Wanted: the piece that joins a quadcopter's motor plate to its arm tube. Origin where the motor's upright axis crosses the tube's axis; the arm comes in from −x.

- The 16 mm tube ends at x = −18, with a 1 mm rubber flange on it. Its end must be stopped, and its leads must get out through a 12.8 mm bore.
- A clamp half closes on the tube from below, between x = −48.5 and −16. Its upper face is at z = −0.3 and its ears' underside at z = −6.2.
- The metal plate above lies at z = 13. It has a round 48 mm pad on the motor axis, a 22 mm wide neck that starts at x = −48.5 and flares into the pad from x = −28, a 7 mm wide ear on each side of the neck at x = −45, out to y = ±16, and M2 holes at (−45, ±12.5), (−16, ±13) and (16, ±13). All six screws are the same length, with nuts below.
- The motor's M3 screw heads sit under the pad, up to 18.5 mm from the axis across the arm, 15.5 mm along it and 14 mm on the diagonals, and must bear on the plate.
- An M3 screw at x = −33 has to reach the tube's upper wall and stop it turning. The plate has a 6.2 mm hole there, which clears its head.
- Loads: 11 N up, 10 N down. 16,000 a year.

This is a tube seat, a stop and a supporting rim in one, so I mould it in PA6-GF30, parted at its flat top.

Under the pad it is only a rim, 1.2 mm thick and 6 mm deep. The middle is open, and the motor's screw heads bear on metal, not plastic. The neck keeps a floor over the tube.

An end wall at x = −17 stops the rubber flange. Its opening is 13.4 mm, so leads that run straight out of the bush clear its edge by 0.3 mm. Leads that bend up or aside to the motor rub on that edge, and a sharp one would wear through their insulation, so it is rounded to 0.5 mm. The neck's floor starts only 0.3 mm above the opening, so the wall is faced to about 1 mm round it, for the rounding to run out on a flat.

Six 5.4 mm posts carry the M2 screws. The four beside the tube end at z = −0.15. The lower clamp's ears seat on them after 0.15 mm, once the tube is gripped, so tightening can't break the ears. The two posts at x = 16 have no clamp below, so they run down to z = −6.2 and take the same screws and nuts. A 7 mm boss at x = −33 holds a brass M3 insert for the screw that enters the tube.

The part in build123d (millimetres):

```python
"""Motor seat. Upper half of the tube clamp, and a rim under the motor plate. It is open under the pad, so that the heads of the motor's
screws bear on the plate. The mould parts at its top."""

import math
from build123d import *

DRAFT = 0.75  # degrees, on the mouldings
CLEAR_M2 = 2.3
CLEAR_M3 = 3.2
INSERT_WALL = 0.5  # a heat-set insert is d + 1 across
GRIP = 0.04
SPLIT = 0.3  # half the gap between seat and clamp, as drawn
LEAD_IN = 0.3
ARM_REACH = 281  # pivot to motor axis
TUBE_D = 16
TUBE_L = 270
TUBE_BACK = 7
BUSH_BORE = 12.8
BUSH_FLANGE = 1
PAD_R = 24
NECK_START, NECK_HALF, NECK_FLARE = -48.5, 11, [(-28, 11), (-13, 20)]
SEAT_TOP, SEAT_FLOOR, SEAT_WALL, SEAT_WEB = 13, 7, 1.2, 3.6  # pockets
POST_D, POST_END = 5.4, -6.2
POST_GAP = 0.15  # the clamp's ears seat on the posts once the tube is gripped
PAD_SCREW = (16, 13)
EAR_SCREW = (-45, 12.5)
CROSS_SCREW_X = -33
CROSS_BOSS_D = 7
CROSS_INSERT_L = 4
TUBE_END = TUBE_L + BUSH_FLANGE - TUBE_BACK - ARM_REACH
CLAMP_DEPTH = 9.6
MOUTH_WALL, MOUTH_R = 1, 0.5  # the end wall round the leads' opening, and the radius of the opening's outer edge
UP = (Align.CENTER, Align.CENTER, Align.MIN)
SIDES = (1, -1)
PAD_SCREWS = [(x, side * y) for x, y in (EAR_SCREW, (-PAD_SCREW[0], PAD_SCREW[1]), PAD_SCREW) for side in SIDES]


def mount_plan():
    """The round pad and the neck that flares into it."""
    with BuildSketch() as area:
        Polygon((NECK_START, 0), (0, 0), NECK_FLARE[1], NECK_FLARE[0], (NECK_START, NECK_HALF), align=None)
        mirror(about=Plane.XZ)
        Circle(PAD_R)
    return area.sketch


area = mount_plan()
top = Plane((0, 0, SEAT_TOP), x_dir=(1, 0, 0), z_dir=(0, 0, -1))
floor, rim = Plane.XY.offset(SEAT_FLOOR), SEAT_TOP - SEAT_FLOOR
with BuildPart() as pocket:
    with BuildSketch(top):
        add(area)
        offset(amount=-SEAT_WALL, kind=Kind.INTERSECTION)
    extrude(amount=rim, taper=DRAFT)
    with BuildSketch(floor), Locations((TUBE_END + SEAT_WALL, 0)):  # the neck keeps its floor
        Rectangle(-NECK_START, 2 * PAD_R, align=(Align.MAX, Align.CENTER))
    extrude(amount=SEAT_WALL, mode=Mode.SUBTRACT)
    with BuildSketch(floor), Locations(PAD_SCREWS):
        Circle(POST_D / 2 + 0.2)
    extrude(amount=rim, taper=DRAFT, mode=Mode.SUBTRACT)
    with BuildSketch(floor), Locations([(-PAD_SCREW[0] - 0.8, side * (PAD_SCREW[1] + POST_D / 2)) for side in SIDES]):  # webs from posts to rim
        Rectangle(SEAT_WEB, POST_D)
    extrude(amount=rim, taper=DRAFT, mode=Mode.SUBTRACT)
    with BuildSketch(floor), Locations((CROSS_SCREW_X, 0)):
        Circle(CROSS_BOSS_D / 2)
    extrude(amount=rim, taper=DRAFT, mode=Mode.SUBTRACT)
    with Locations((TUBE_END + SEAT_WALL, 0)):
        Cylinder(TUBE_D / 2 + SEAT_WALL, -NECK_START, rotation=(0, -90, 0), align=UP, mode=Mode.SUBTRACT)
with BuildPart() as mouth:  # wider than the bush's bore, and rounded where the motor leads bend; it faces the end wall, so that the rounding runs out
    with BuildSketch() as section:
        Polygon((-SEAT_WALL, 0), (2 * SEAT_WALL, 0), (2 * SEAT_WALL, TUBE_D / 2), (MOUTH_WALL, TUBE_D / 2),
                (MOUTH_WALL, BUSH_BORE / 2 + LEAD_IN), (-SEAT_WALL, BUSH_BORE / 2 + LEAD_IN), align=None)
        fillet(section.vertices().sort_by_distance((MOUTH_WALL, BUSH_BORE / 2 + LEAD_IN, 0))[0], MOUTH_R)
    revolve(axis=Axis.X)
with BuildPart() as seat:
    extrude(top * area, rim, dir=(0, 0, -1), taper=DRAFT)
    with BuildSketch(top), Locations(((NECK_START + TUBE_END + SEAT_WALL) / 2 + 0.1, 0)):
        Rectangle(TUBE_END + SEAT_WALL - NECK_START - 0.2, 2 * CLAMP_DEPTH + 0.4)
    extrude(amount=SEAT_TOP - SPLIT, taper=DRAFT)
    with BuildSketch(top), Locations(PAD_SCREWS[:4]):
        Circle(POST_D / 2)
    extrude(amount=SEAT_TOP + SPLIT - POST_GAP, taper=DRAFT)
    with BuildSketch(top), Locations([(x, y - math.copysign(POST_D / 2, y)) for x, y in PAD_SCREWS[:4]]):  # webs from posts to tube seat
        Rectangle(SEAT_WEB, SEAT_WEB)
    extrude(amount=SEAT_TOP - SPLIT, taper=DRAFT)
    with BuildSketch(top), Locations(PAD_SCREWS[4:]):
        Circle(POST_D / 2)
    extrude(amount=SEAT_TOP - POST_END, taper=DRAFT)
    add(pocket.part, mode=Mode.SUBTRACT)
    with Locations((TUBE_END, 0)):  # the tube's bush stops on the seat's end
        Cylinder(TUBE_D / 2, -NECK_START, rotation=(0, -90, 0), align=UP, mode=Mode.SUBTRACT)
        add(mouth.part, rotation=(0, DRAFT, 0), mode=Mode.SUBTRACT)  # leans with the end wall's draft
    with Locations([(x, y, POST_END) for x, y in PAD_SCREWS]):
        Cone(CLEAR_M2 / 2 + 0.2, CLEAR_M2 / 2, SEAT_TOP - POST_END, align=UP, mode=Mode.SUBTRACT)
    with Locations((CROSS_SCREW_X, 0, SEAT_TOP)):
        CounterBoreHole(CLEAR_M3 / 2, 3 / 2 + INSERT_WALL - GRIP, CROSS_INSERT_L)

result = seat.part
```
